A roller rest is wound up and down by hand under heavy tubes, and two steel rods keep it straight. Each rod needs a plain guide.

1. Rod: 31.69 mm, hardened and ground, upright. At full lift its lower end stands 25 mm up inside the boss.
2. Seat: a welded-in steel boss with a 41 mm bore, 72 mm long, and a top face 75 mm across.
3. Load: a 500 kg tube set down on one roller, 150 mm off centre, tips the rest. Each guide takes half of that, about 370 N m.
4. The guide must not work its way down through the boss.
5. Motion is slow and rare. Grinding dust falls from above.
6. 480 a year.

A tipping moment on a sliding rod calls for length, so the bush fills the whole boss and adds a flange: 79 mm in all. The pressure at its ends is then about 6 x 370,000 / (31.7 x 79 x 79) = 11 MPa. At full lift the rod fills only the upper 54 mm of the bush, and the pressure rises to 6 x 370,000 / (31.7 x 54 x 54) = 24 MPa. Brass, which yields only above 100 MPa, bears that too at this slow pace.

It is turned from C360 bar, with bore and seat in one chucking so that the wall is even. The outside is 41.08 mm for a press fit. Pressing closes the bore by nearly as much, so I turn it to 31.83 mm, and the rod keeps a little play.

The flange is 68 mm across and 7 mm thick. It rests on the boss and stops the bush from creeping down with the rod.

The model, in CadQuery:

```python
"""Rod bush."""

import cadquery as cq

LEAD_IN = 0.5
BUSH_PRESS = 0.08
ROD_D = 31.75
BOSS_H = 30
BOSS_BELOW = 42
BUSH_D = 41
BUSH_FLANGE = 68
BUSH_FLANGE_T = 7

bush = (
    cq.Workplane("XY", origin=(0, 0, BOSS_H))
    .circle(BUSH_FLANGE / 2)
    .extrude(BUSH_FLANGE_T)
    .faces("<Z")
    .edges()
    .chamfer(LEAD_IN)
    .faces("<Z")
    .workplane()
    .circle((BUSH_D + BUSH_PRESS) / 2)
    .extrude(BOSS_H + BOSS_BELOW)
    .faces("<Z")
    .workplane()
    .hole(ROD_D + BUSH_PRESS)
    .faces("<Z or >Z")
    .edges()
    .chamfer(LEAD_IN)
)

result = bush
```
